Eight free-turning rollers form the rim of a robot wheel that can also travel sideways. This part is a roller's running surface.
- The wheel must roll as a true circle of 100 mm diameter.
- Each roller's axis passes 39 mm from the wheel's axis, at 45° to it. The rollers are 45° apart round the wheel.
- The part sits on a steel sleeve 10 mm across and 48.6 mm long. The sleeve has three grooves, 3 mm wide and 8.5 mm across at the bottom, at its middle and 13 mm each side.
- It must not turn or creep on the sleeve.
- The brackets that hold the roller are 51 mm apart.
- One roller at a time carries up to 600 N, or 850 N in a hard stop, once each wheel turn, on gritty concrete.
- It should flatten by less than 1 mm and leave no marks.
- 3,200 a year.

At 3,200 a year a mould pays for itself, and moulding is also the surest way to hold the tyre on. TPU of 55 Shore D is injected round the primed sleeve. It bonds there and fills the three grooves, which lock it lengthwise.

The hardness is a compromise between grip and flattening. I estimate 0.5 mm at 600 N and about 0.7 mm at 850 N, still to be tested.

The outline follows from the wheel's circle. At mid-length the radius is 50 - 39 = 11 mm. Toward the ends the slanting axis moves away from the wheel's centre, so the barrel tapers along an arc to 7.8 mm. That leaves 2.8 mm of plastic over the sleeve at the ends.

The tyre is 47.4 mm long. The sleeve stands out 0.6 mm at each end, where the mould closes on it, and the tyre clears the brackets by 1.8 mm.

CAD program (CadQuery, mm):

```python
"""Roller tyre."""

import cadquery as cq

WHEEL_R = 50
ROLLER_CIRCLE = 39
TYRE_L = 47.4
TYRE_END_R = 7.8
SLEEVE_D = 10
SLEEVE_GROOVES, SLEEVE_GROOVE_W, SLEEVE_GROOVE_D = (-13, 0, 13), 3, 8.5  # key the tyre


def make_roller_tyre():
    """Polyurethane of 55 Shore D, bonded to the sleeve: 460 N press it in by 0.4. The barrel's arc keeps the wheel's outline round."""
    grooves = [
        (d / 2, z + dz)
        for z in SLEEVE_GROOVES
        for d, dz in (
            (SLEEVE_D, -SLEEVE_GROOVE_W / 2),
            (SLEEVE_GROOVE_D, -SLEEVE_GROOVE_W / 2),
            (SLEEVE_GROOVE_D, SLEEVE_GROOVE_W / 2),
            (SLEEVE_D, SLEEVE_GROOVE_W / 2),
        )
    ]
    return (
        cq.Workplane("XZ")
        .moveTo(SLEEVE_D / 2, -TYRE_L / 2)
        .polyline(grooves, includeCurrent=True)
        .lineTo(SLEEVE_D / 2, TYRE_L / 2)
        .lineTo(TYRE_END_R, TYRE_L / 2)
        .threePointArc((WHEEL_R - ROLLER_CIRCLE, 0), (TYRE_END_R, -TYRE_L / 2))
        .close()
        .revolve(360, (0, 0, 0), (0, 1, 0))
    )


result = make_roller_tyre()
```
